The front of an outdoor isolator needs a permanent rating plate with voltage, current, category and protection class, readable from arm's length. It goes on the flat plastic face of the cover, beside the handle. Measured from the middle of the cover, the free area runs from x=38 to x=63 and y=-22 to y=+22; a raised guard bounds it on one side and a screw well on the other. Rain, sun and wiping with a wet cloth must not lift it, and nothing may stand proud enough to catch a glove. There is no load. We use 100,000 a year.

Polyester film with a self-adhesive back suits a flat plastic face: it takes print, does not soak up water and needs no holes in a sealed cover. At 0.15 mm it stands too low to catch a glove. Plain polyester film turns brittle in the sun and a rubber-based adhesive lets go, so order a UV-stable outdoor film and print, with a permanent acrylic adhesive.

The label is 35 x 15.5 mm, with its long side along y. In a space 25 mm wide, that leaves 9.5 mm to spare. With its middle at x=53.5, 7.75 mm of this is towards the guard and only 1.75 mm towards the screw well, so place it by hand to within 1.5 mm. The corners have a 1.5 mm radius, because a sharp corner is where a label starts to peel.

A steel-rule die cuts the outline from printed strip. The one closed outline, with no holes or narrow webs, suits such a die.

CAD program (OpenSCAD, mm):

```openscad
// Label. The origin is its own middle, which goes at x=53.5, y=0 from the middle of the cover; z = 0 is its adhesive back.

$fn = 96;

LABEL_L = 35;
LABEL_W = 15.5;
LABEL_T = 0.15;
LABEL_R = 1.5;

// Rectangular pad with rounded corners, from z0 to z1.
module block(length, width, z0, z1, r) {
    translate([0, 0, z0])
        linear_extrude(z1 - z0)
            offset(r)
                square([length - 2 * r, width - 2 * r], center = true);
}

block(LABEL_W, LABEL_L, 0, LABEL_T, r = LABEL_R);
```
